The camera of a robotic mower stands above the nose and needs a housing. Datum: the floor of the well in the top cover where the housing stands, and the well's back wall.

- Well: 39 mm long, 86 mm wide plus 0.4 mm clearance a side. A foam frame 3 mm thick and 4.3 mm wide lies round its floor.
- Two hollow posts rise 25 mm from the floor, 11 mm ahead of the back wall and 25 mm to each side. 2.9 mm tapping screws come up through them.
- A window frame is bonded to the front. It leans forward 15° about a line 34 mm ahead of the back wall and 2 mm above the floor. It is 86 mm wide at its foot, 64 mm at 57 mm up the slope and 46 mm at 66 mm.
- The camera on this frame reaches 14 mm behind it and is 30 mm wide.
- Top at most 90 mm above the floor.
- Branches strike it with up to 0.55 J; sun, rain, hosing.
- 30,000 a year.

This is a small hood in full sun, so it is moulded in ASA with a 2.4 mm wall.

It is open below and in front. Because the front leans forward as it rises, a core drawn straight down also frees the front opening, and the mould needs no slide. The outside follows the window frame and narrows toward the top, 66 mm above the well's floor, with rounded edges that let branches slide off.

The lower edge stands 2 mm above the floor and squeezes the foam to about that thickness at the back and the sides. Two 6 mm bosses hang from the roof and meet the cover's posts, which set the height, so the screws can't crush the foam further. Their cored holes are 15 mm deep. The screws come from below, and none is seen or rained on.

The model, in FreeCAD:

```python
"""Camera pod. x runs toward the mower's tail, z up. The well's floor lies at z = 180, its back wall (before the clearance) at x = -62."""

import math
import FreeCAD as App
import Part
from FreeCAD import Vector


def polar(r, degrees):
    return r * math.cos(math.radians(degrees)), r * math.sin(math.radians(degrees))


DRAFT, FIT_DRAFT = math.tan(math.radians(0.75)), math.tan(math.radians(0.55))
SIDES = (-1, 1)
POD_FOOT, POD_LEAN, POD_HALF, POD_BACK, POD_TOP, POD_BLEND = (-96, 182), 15, 43, -62, 246, 3
POD_SCREWS = [(-73, -25), (-73, 25)]
POD_POST_Z = 205
POD_FACE = (POD_FOOT[0], 0, POD_FOOT[1]), (polar(-1, POD_LEAN)[0], 0, polar(-1, POD_LEAN)[1])


def post(d, root, tip, at=(0, 0)):
    """A drafted boss or core pin, d across at its tip."""
    return Part.makeCone(d / 2, d / 2 + (root - tip) * DRAFT, root - tip, Vector(*at, tip))


def pilot(d, mouth, end, at=(0, 0)):
    """The cored hole for a tapping screw, d across where the screw grips."""
    return Part.makeCone(d / 2 + 4 * FIT_DRAFT, d / 2 + (4 - (end - mouth)) * FIT_DRAFT, end - mouth, Vector(*at, mouth))


def block(x0, x1, y0, y1, z0, z1):
    return Part.makeBox(x1 - x0, y1 - y0, z1 - z0, Vector(x0, y0, z0))


def trimmed(body, point, normal):
    """The part of body behind the plane through point with the given outward normal."""
    beyond = block(-1000, 1000, -1000, 1000, 0, 2000)
    beyond.Placement = App.Placement(Vector(*point), App.Rotation(Vector(0, 0, 1), Vector(*normal)))
    return body.cut(beyond)


def faceted(planes, inset=0):
    """The convex body behind planes given as (point, outward normal), drawn in by inset."""
    body = block(-300, 600, -400, 400, -100, 400)
    for point, normal in planes:
        way = Vector(*normal).normalize()
        body = trimmed(body, Vector(*point) - way * inset, way)
    return body.Solids[0]


def pod_form(depth):
    x, z = POD_FOOT
    planes = [((-160, 0, 0), (-1, 0, 0)), ((0, 0, 150), (0, 0, -1)), ((-100, 0, POD_TOP), (0.03, 0, 1)), ((-93, 0, POD_TOP - 0.7), (0.38, 0, 0.92)), ((-89, 0, POD_TOP - 3), (0.72, 0, 0.69)),
              ((POD_BACK, 0, z), (1, 0, 0.02))]
    for s in SIDES:
        planes += [((x, s * POD_HALF, z + 4), (-0.1, s, 0.19)), ((0, s * POD_HALF, z), (0, s, 0.02)), ((-100, s * 22, POD_TOP), (0.05, s * 0.7, 0.7)), ((-77, s * 34, 226), (0.42, s * 0.7, 0.56))]
    blend = 1.2 if depth else POD_BLEND
    form = Part.makeSolid(faceted(planes, depth + blend).makeOffsetShape(blend, 1e-4))
    if not form.isValid():
        form.fix(1e-7, 1e-7, 1e-7)
    return form


pod = pod_form(0)
pod = pod.cut(pod_form(2.4).cut([post(6, 250, POD_POST_Z, p) for p in POD_SCREWS]))
pod = trimmed(pod, *POD_FACE)
pod = trimmed(pod, (0, 0, POD_FOOT[1]), (0, 0, -1))
pod = pod.cut([pilot(2.3, POD_POST_Z, POD_POST_Z + 15, p) for p in POD_SCREWS])

result = pod
Part.show(result)
```
